This is the moving half of the fold joint in a drone's arm, four per aircraft and 800 a year. The datum is on the arm's axis, x outward, y sideways, z up. The fixed half has a stop face at x = -14 and two cheeks with inner faces at z = ±35. An upright 10 mm hinge pin stands at (3, -44), in flanged bushes of 12 mm outside and 1 mm flange. An 8 mm lock pin passes at (3, 29) when open; after a 135° fold it must pass at (3, -26) of this part. A tube of 46 mm bore and 50 mm outside starts at x = 40, and an M3 screw pins it to this part from above at x = 56. A latch keeper needs two M4 threads on the face y = 40, at x = 13, z = ±10. Two 10.5 mm leads and a 4 mm one run along the axis through a rubber liner. The rotor pulls up with 700 N at x = 583.

The joint has to stop dead in both positions, so the block has two flats: one at x = -14, and one at 45° to it that meets the same stop after 135° of fold. Both lie 17 mm from the hinge pin's axis. I mill it from 6061 in one piece with the spigot for the tube, because a joint there would carry the rotor's full moment.

At x = 40 the rotor gives 700 × 0.543 = 380 N m. The spigot is 45.8 mm outside, with 0.1 mm all round for adhesive, and its 34 mm bore passes the leads in their liner. That makes 58 MPa. For its last 34 mm it is bored to 40 mm, so that the thinner wall eases load into the bond. Even if that wall carried the whole moment where it begins, it would see only about 92 MPa.

The block is 67.8 mm high, which leaves room for the bush flanges. A 38 mm gap splits the knuckle into two ears, and pockets above and below the bore save weight.

The part in FreeCAD (millimetres):

```python
"""Hinge tongue. One flat meets the fork when the arm is open, the other when it is folded."""

import math
import FreeCAD as App
import Part
from FreeCAD import Vector


def Bore(at, way, d, depth, kind="through"):
    """A hole from `at` along `way`. kind: through, ream, seat (flat floor), tap or tap through."""
    return Vector(*at), way, d, depth, kind


def tan(degrees):
    return math.tan(math.radians(degrees))


BOTH = (1, -1)
DOWN = Vector(0, 0, -1)
LEFT = Vector(1, 0, 0)
RIGHT = Vector(-1, 0, 0)
FORE = Vector(0, -1, 0)
PITCH = {3: 0.5, 4: 0.7, 5: 0.8, 6: 1, 8: 1.25, 10: 1.5}
LEAD = 0.5  # lead-in of reamed holes and seats
HINGE_R = 640
OUTER_D = 50
TUBE_WALL = 2
BOND = 0.1
SLEEVE_D = 66
OUTER_FROM = HINGE_R + 40
FOLD = 135
PIVOT = (3, -44)
KNUCKLE = 17
STOP_X = -14
CHEEK_Y = -64
LATCH_Y = 40
MOUTH_FLARE = 1.5
TONGUE_Z = 33.9
TONGUE_X = 22
COLLAR_X = 37
COLLAR_RIB, COLLAR_RIB_R, COLLAR_RIB_X = 5, 43, 29
SPIGOT_FILLET = OUTER_FROM - HINGE_R - COLLAR_X
COLLAR_D = 65
COLLAR_CHAMFER = 6.5
SPIGOT_L = 56
SPIGOT_MOUTH = (40, 34)  # a thinner wall at the free end eases the load into the bond
LOCK_PIN = 8
LOCK_AT = (3, 29)
HINGE_BORE = 34
BUSH_D = 12
PARK_R = 18  # in a second pair of holes the lock pin holds the arm folded
PARK_OPEN = (PIVOT[0], PIVOT[1] + PARK_R)
KNUCKLE_GAP = 38
KNUCKLE_Y = -33.5
TONGUE_POCKET = ((18, 20), (-10, 20), (-10, -18), (18, -18))
TONGUE_FLOOR = 21
SPIGOT_D, SPIGOT_PIN_X = OUTER_D - 2 * TUBE_WALL - 2 * BOND, 56
LATCH_X = -36
CATCH_SCREWS = [(49, y * 10) for y in BOTH]
CATCH_TAPS = [Bore((LATCH_X + x, LATCH_Y, z), FORE, 4, 9, "tap") for x, z in CATCH_SCREWS]
SPIGOT_END = OUTER_FROM - HINGE_R + SPIGOT_L
TONGUE_HOLES = [
    Bore((SPIGOT_END, 0, 0), RIGHT, HINGE_BORE, SPIGOT_END - STOP_X),
    Bore((*PIVOT, TONGUE_Z), DOWN, BUSH_D, 2 * TONGUE_Z, "ream"),
    Bore((*LOCK_AT, TONGUE_Z), DOWN, LOCK_PIN + 0.1, 2 * TONGUE_Z),
    Bore((*PARK_OPEN, TONGUE_Z), DOWN, LOCK_PIN + 0.5, 2 * TONGUE_Z),
    Bore((SPIGOT_END, 0, 0), RIGHT, *SPIGOT_MOUTH, "seat"),
    Bore((SPIGOT_PIN_X, 0, SPIGOT_D / 2), DOWN, 3, 7, "tap through"),
]


def outline(corners, z=0):
    """A face through corners (u, v) or (u, v, radius), at height z."""
    points = [Vector(corner[0], corner[1], z) for corner in corners]
    stops = []
    for i, (u, v, *radius) in enumerate(corners):
        point = points[i]
        if radius:
            r = radius[0]
            back = (points[i - 1] - point).normalize()
            ahead = (points[(i + 1) % len(points)] - point).normalize()
            half = back.getAngle(ahead) / 2
            reach = r / math.tan(half)
            middle = point + (back + ahead).normalize() * (r / math.sin(half) - r)
            stops.append((point + back * reach, middle, point + ahead * reach))
        else:
            stops.append((point,))
    edges = []
    for i, stop in enumerate(stops):
        edges.append(Part.LineSegment(stops[i - 1][-1], stop[0]).toShape())
        if len(stop) == 3:
            edges.append(Part.Arc(*stop).toShape())
    return Part.Face(Part.Wire(edges))


def collar_ribs():
    """The disc behind the collar with its four ribs, their roots rounded."""
    disc, half, r = SLEEVE_D / 2, COLLAR_RIB / 2, 10.5
    centre = Vector(0, math.sqrt((disc + r) ** 2 - (half + r) ** 2), half + r)
    foot = Vector(0, centre.y, half)
    touch = centre * (disc / (disc + r))
    middle = centre + ((foot - centre) + (touch - centre)).normalize() * r
    foot2, middle2, touch2 = [Vector(0, p.z, p.y) for p in (foot, middle, touch)]
    tip = Vector(0, COLLAR_RIB_R, half)
    diagonal = disc * math.sqrt(0.5)
    quarter = [
        Part.LineSegment(Vector(0, COLLAR_RIB_R, -half), tip),
        Part.LineSegment(tip, foot),
        Part.Arc(foot, middle, touch),
        Part.Arc(touch, Vector(0, diagonal, diagonal), touch2),
        Part.Arc(touch2, middle2, foot2),
        Part.LineSegment(foot2, Vector(0, half, COLLAR_RIB_R)),
    ]
    edges = [
        curve.toShape().rotated(Vector(0, 0, 0), Vector(1, 0, 0), angle)
        for angle in (45, 135, 225, 315) for curve in quarter
    ]
    ribs = Part.Face(Part.Wire(edges)).extrude(Vector(COLLAR_RIB_X - TONGUE_X, 0, 0))
    return ribs.translated(Vector(TONGUE_X, 0, 0))


def drill(part, holes):
    """Cuts the holes; reamed holes and seats get a lead-in, blind tapped ones end in the drill's point."""
    for at, way, d, depth, kind in holes:
        r = d / 2
        if kind == "tap":
            core, floor = r - PITCH[d] / 2, depth + 3 * PITCH[d]
            profile = [(r, -0.1), (r, depth), (core, depth), (core, floor), (0, floor + core * tan(20))]
        else:
            end = depth if kind == "seat" else depth + 0.1
            mouth = [(r + LEAD + 0.1, -0.1), (r, LEAD)] if kind in ("ream", "seat") else [(r, -0.1)]
            profile = [*mouth, (r, end), (0, end)]
        points = [Vector(u, 0, v) for u, v in [(0, -0.1), *profile, (0, -0.1)]]
        cutter = Part.Face(Part.makePolygon(points)).revolve(Vector(0, 0, 0), Vector(0, 0, 1), 360)
        cutter.Placement = App.Placement(at, App.Rotation(Vector(0, 0, 1), way))
        part = part.cut(cutter)
    return part


def flare(part, bore, way):
    """Spares the cables at a mouth of the fold."""
    return part.cut(Part.makeCone(bore / 2 + MOUTH_FLARE, bore / 2, MOUTH_FLARE, Vector(STOP_X, 0, 0), way))


x, y = PIVOT
apex = y - KNUCKLE * tan(FOLD / 2)
heel = apex + (TONGUE_X - STOP_X) * tan(FOLD - 90)
bevel = COLLAR_X - COLLAR_CHAMFER

tongue = outline(
    [(STOP_X, LATCH_Y), (STOP_X, apex, KNUCKLE + 0.5), (TONGUE_X, heel), (TONGUE_X, LATCH_Y)], -TONGUE_Z
).extrude(Vector(0, 0, 2 * TONGUE_Z))
profile = [
    (COLLAR_RIB_X, 0), (COLLAR_RIB_X, COLLAR_D / 2), (bevel, COLLAR_D / 2), (COLLAR_X, COLLAR_D / 2 - COLLAR_CHAMFER),
    (COLLAR_X, SPIGOT_D / 2, SPIGOT_FILLET), (SPIGOT_END - 1, SPIGOT_D / 2), (SPIGOT_END, SPIGOT_D / 2 - 1), (SPIGOT_END, 0),
]
spigot = outline(profile).revolve(Vector(0, 0, 0), Vector(1, 0, 0), 360)
tongue = tongue.fuse(collar_ribs()).fuse(spigot).removeSplitter()

tongue = tongue.cut(Part.makeBox(
    TONGUE_X - STOP_X, KNUCKLE_Y - 2 * CHEEK_Y, KNUCKLE_GAP, Vector(STOP_X, 2 * CHEEK_Y, -KNUCKLE_GAP / 2)
))
for z in BOTH:
    pocket = outline([(*corner, 6.5) for corner in TONGUE_POCKET], z * TONGUE_FLOOR)
    tongue = tongue.cut(pocket.extrude(Vector(0, 0, z * TONGUE_Z)))
tongue = drill(tongue, TONGUE_HOLES + CATCH_TAPS)
tongue = flare(tongue, HINGE_BORE, LEFT)

result = tongue.removeSplitter()
Part.show(result)
```
